A toy dinosaur's head has one lamp for two eyes. This part is the left eye: it fills the eye's opening and brings half of the lamp's light out to it.

From the toy's side-view datum (x to the tail, y up, z out from the middle plane):

- The opening has its corners at (−55, 200.4), (−48, 199.8), (−46.2, 202.6) and (−46.2, 206), each rounded 0.4 mm. It runs straight out from z 4. The part goes in from outside and is glued to the opening's wall.
- The skull's half width grows from 11.6 mm at x −55 to 16 mm at x −46.
- The lamp is 3 mm across and lies on the middle plane at y 203.4. Its tip is at x −45.6 and it shines forwards, along −x.
- The right eye takes the other half of the beam and meets this part at z 0.

It should glow green and show no gap. It carries no load beyond a child's finger. We need 60,000 a year.

The light arrives along the head and has to leave sideways, so the part is a lens and a mirror in one.

I mould it in the clear grade of ABS, tinted green. Behind the visible lens a light pipe of the same outline runs in to the middle plane. There a face at 45° turns the beam outwards. At 45° the light is beyond the critical angle of about 40° for this plastic, so the face reflects without plating. The slope starts 1.4 mm from the opening's rear edge, which leaves a flat of 1.2 mm on the part; that flat is where the two eyes meet, but for a gap of 0.12 mm, and it avoids a feather edge.

The outline is 0.06 mm smaller than the opening all round at z 11, and with the draft up to 0.1 mm smaller at the outer face, which leaves no visible gap. The part has no shoulder or catch, so only the glue in that gap holds it. No glue may reach the 45° face, or light escapes there. The mould parts at z 11, with 0.6° of draft both ways, so the part is thickest there. The outer face is one slanting plane, from z 12.4 in front to about 15 at the lower rear corner, and so rises with the widening skull. At the upper rear corner it lies at 13.5, about 2 mm below the skull's skin.

The model, in FreeCAD:

```python
"""Eye lens left. It fills the eye. Its light pipe runs in to the seam, where a face at 45 degrees turns half of the lamp's beam outward"""

import math
import FreeCAD as App
import Part
from FreeCAD import Vector

PIN_DRAFT = 0.6
CHEEK_W = 20
EYE = [(-55, 200.4, 0.4), (-48, 199.8, 0.4), (-46.2, 202.6, 0.4), (-46.2, 206, 0.4)]
EYE_FACET, LENS_BACK = [(-55, 200.4, 12.4), (-48, 199.8, 15.2), (-46.2, 206, 13.6)], 11
LENS_PLAY, LENS_FOOT = 0.06, 1.4  # round the lens; the flat on which the two light pipes meet


def slope(angle):
    return math.tan(math.radians(angle))


def corners(shape, z, depth):
    """The outline's corners at height z, each edge moved in by depth: where each rounding starts, the sharp corner, and where it ends."""
    points = [Vector(x, y, z) for x, y, _ in shape]
    ways = [(b - a).normalize() for a, b in zip(points, points[1:] + points[:1])]
    result = []
    for k, p in enumerate(points):
        before, after = ways[k - 1], ways[k]
        p = p + (after - before) * (depth / before.cross(after).z)
        half = before.getAngle(after) / 2
        radius = max(shape[k][2] - depth, min(shape[k][2], 0.25))
        reach = radius * math.tan(half)
        result.append((p - before * reach, p, p + after * reach, half))
    return result


def outline(ring):
    edges = []
    for (a, p, b, half), following in zip(ring, ring[1:] + ring[:1]):
        middle = p + (a + b - p * 2).normalize() * ((a - p).Length * math.tan(half / 2))
        edges.append(Part.Arc(a, middle, b).toShape())
        edges.append(Part.LineSegment(b, following[0]).toShape())
    return Part.Wire(edges)


def pad(shape, high, facet, wall=0.0, base=0.0, draft=PIN_DRAFT):
    """The outline raised from base to high with draft.
    facet: a plane through three points that slices the top; wall gives the room inside it."""
    top = high - wall
    foot = outline(corners(shape, base, wall))
    head = outline(corners(shape, top, wall + (top - base) * slope(draft)))
    solid = Part.makeLoft([foot, head], True, True)
    a, b, c = [Vector(*point) for point in facet]
    normal = (b - a).cross(c - a).normalize()
    if normal.z < 0:
        normal = normal * -1
    above = Part.makeBox(1000, 1000, 1000, Vector(-500, -500, 0))
    above.Placement = App.Placement(a - normal * wall, App.Rotation(Vector(0, 0, 1), normal))
    return solid.cut(above)


x = EYE[-1][0] - LENS_FOOT
pipe = pad(EYE, LENS_BACK, [(x, 0, LENS_BACK), (x, 1, LENS_BACK), (x - 1, 0, LENS_BACK - 1)], wall=LENS_PLAY)
lens = pad(EYE, CHEEK_W, EYE_FACET, wall=LENS_PLAY, base=LENS_BACK)
lens = lens.fuse(pipe.mirror(Vector(0, 0, LENS_BACK / 2), Vector(0, 0, 1))).removeSplitter()

result = lens
Part.show(result)
```
